The body of our small electric gripper is split along its middle plane, and this is the piece on either side. Heights are from the robot's tool face, widths from the centre line.

Between them, two pieces must grip a tenon 14 mm thick and 26 mm wide, from 10 to 24 mm high, with 3.4 mm cross holes at ±7 mm, height 17. They must also enclose an actuator 12 mm thick and 16 mm wide, from 27.5 to 71 mm, whose four corners in front view are rounded by 2.3 mm. Its 4 mm rod leaves upward and its 2.4 mm lead sideways at about 35 mm.

Four 3 mm pins, 24 mm long, turn in the body at (±22, 88) and (±8, 102). They carry link packs 14.4 mm thick that swing from 43° outward to 3° inward. The rod pulls down to grip and pushes up to open, with 80 N, at most 120, and the gripper lifts 0.5 kg. Two per gripper, 200 a year.

One shape should serve both sides, so that 200 equal pieces are made. Each screw position has a tapped M3 hole on one side of the centre line and a counterbored one on the other. Turned face to face, they match.

The piece is milled from 6061-T6, 12 mm thick. All pockets and pin holes are cut from the inner face in one set-up, so the pins line up with the actuator. Pocket corners have a 2.2 mm radius for the cutter. The tenon's pocket runs to 25.8 mm, so that these corners clear the tenon's square top corners, by 0.06 mm. If it ended at 25.2 mm, they would overlap by 0.14 mm on each side. The body would stop 0.34 mm short, and the cross screws, with 0.2 mm of play, wouldn't pass. A wall of 1.65 mm is left below the actuator's pocket.

The tenon's pocket is 6.97 mm deep. Two make 13.94 mm, so the 14 mm tenon is clamped before the faces meet. The actuator's pocket is 6.05 mm deep and leaves it free of squeeze.

Above 74 mm the inside is cut back by 7.45 mm. That gives the links 0.25 mm on each side and leaves cheeks of 4.55 mm. The pin holes are 3.05 mm. The body widens from 40 to 68 mm there to surround the outer pins.

CAD program (build123d, mm):

```python
"""Gripper half. Two of these, face to face, clamp the adapter's tenon, shut the actuator in and carry the links' pins. Its y runs along the tool."""

import math
from build123d import *

DOWN = (Align.CENTER, Align.CENTER, Align.MAX)
PITCH = {2: 0.4, 2.5: 0.45, 3: 0.5, 4: 0.7, 5: 0.8, 6: 1.0, 8: 1.25}
CLEAR = {2: 2.4, 2.5: 2.9, 3: 3.4, 4: 4.5, 5: 5.5, 6: 6.6}
CAP_HEAD = {2: 3.8, 2.5: 4.5, 3: 5.5, 4: 7, 5: 8.5, 6: 10}


def facing(way, *points):
    """Places whose z looks along one of the axes."""
    turn = {"+Z": (0, 0, 0), "-Z": (180, 0, 0), "+X": (0, 90, 0), "-X": (0, -90, 0), "+Y": (-90, 0, 0), "-Y": (90, 0, 0)}[way]
    return [Location(point, turn) for point in points]


def mirrored(half):
    """A symmetric outline from its right half."""
    return [*half, *((-x, y) for x, y in reversed(half) if x)]


def outline(points, plane=Plane.XY):
    """A face through points; a third number breaks that corner by so much."""
    path = []
    for before, (x, y, *broken), after in zip([points[-1], *points], points, [*points[1:], points[0]]):
        here = Vector(x, y)
        path += [here + (Vector(*other[:2]) - here).normalized() * broken[0] for other in (before, after)] if broken else [here]
    return plane * Face(Wire.make_polygon(path))


def drill(places, diameter, depth):
    with Locations(*places):
        Cylinder(diameter / 2, depth, align=DOWN, mode=Mode.SUBTRACT)


def tap(places, size, depth, blind=True, spare=2):
    """Tapped holes; a blind one is drilled so many pitches deeper."""
    drill(places, size, depth)
    if blind:
        drill(places, size - PITCH[size], depth + spare * PITCH[size])


def counterbore(places, size, depth, head_depth):
    drill(places, CLEAR[size], depth)
    drill(places, math.ceil(CAP_HEAD[size] + 0.5), head_depth)


def block(x0, x1, y0, y1, z0, z1, radius=0, mode=Mode.ADD):
    """A box between coordinates, with its upright corners rounded."""
    with BuildSketch(Plane.XY.offset(z0), mode=Mode.PRIVATE) as plan:
        with Locations(((x0 + x1) / 2, (y0 + y1) / 2)):
            RectangleRounded(x1 - x0, y1 - y0, radius) if radius else Rectangle(x1 - x0, y1 - y0)
    extrude(plan.sketch, z1 - z0, mode=mode)


ADAPTER_T, TENON = 10, (14, 26, 14)
GRIPPER_HALF, GRIPPER_GAP = 12, 7.45  # from the middle plane to the outside, and to the cheek's inside
GRIPPER_OUTLINE = [(20, ADAPTER_T), (20, 74), (34, 90), (34, 99), (13, 109)]
GRIPPER_SCREWS = ((7, 17), (14.5, 64))
ACTUATOR = (12, 16, 26, 71)  # thick, wide, from, to; the case itself begins 1.5 above the third
DRIVE_PIVOT = (22, 88)
GUIDE_PIVOT = (8, 102)
PIVOT_PIN = 3

with BuildPart() as half:
    extrude(outline(mirrored(GRIPPER_OUTLINE)), -GRIPPER_HALF, dir=(0, 0, 1))
    block(-TENON[1] / 2 - 0.1, TENON[1] / 2 + 0.1, 0, ADAPTER_T + TENON[2] + 1.8, 0.03 - TENON[0] / 2, 0, 2.2, Mode.SUBTRACT)  # so high that its round corners clear the tenon's square ones
    block(-ACTUATOR[1] / 2 - 0.05, ACTUATOR[1] / 2 + 0.05, ACTUATOR[2] + 1.45, ACTUATOR[3] + 0.05, -ACTUATOR[0] / 2 - 0.05, 0, 2.2, Mode.SUBTRACT)
    block(-3, 3, ACTUATOR[3] - 1, 80, -3, 0, mode=Mode.SUBTRACT)  # for the rod
    block(-25, 25, 33, 37.5, -1.6, 0, mode=Mode.SUBTRACT)  # for the lead
    block(-40, 40, ACTUATOR[3] + 3, 120, -GRIPPER_GAP, 0, mode=Mode.SUBTRACT)
    drill([Pos(side * x, y, 0) for side in (-1, 1) for x, y in (DRIVE_PIVOT, GUIDE_PIVOT)], PIVOT_PIN + 0.05, GRIPPER_HALF)
    tap([Pos(x, y, 0) for x, y in GRIPPER_SCREWS], 3, GRIPPER_HALF, blind=False)
    counterbore(facing("-Z", *((-x, y, -GRIPPER_HALF) for x, y in GRIPPER_SCREWS)), 3, GRIPPER_HALF, 3.2)

result = half.part
```
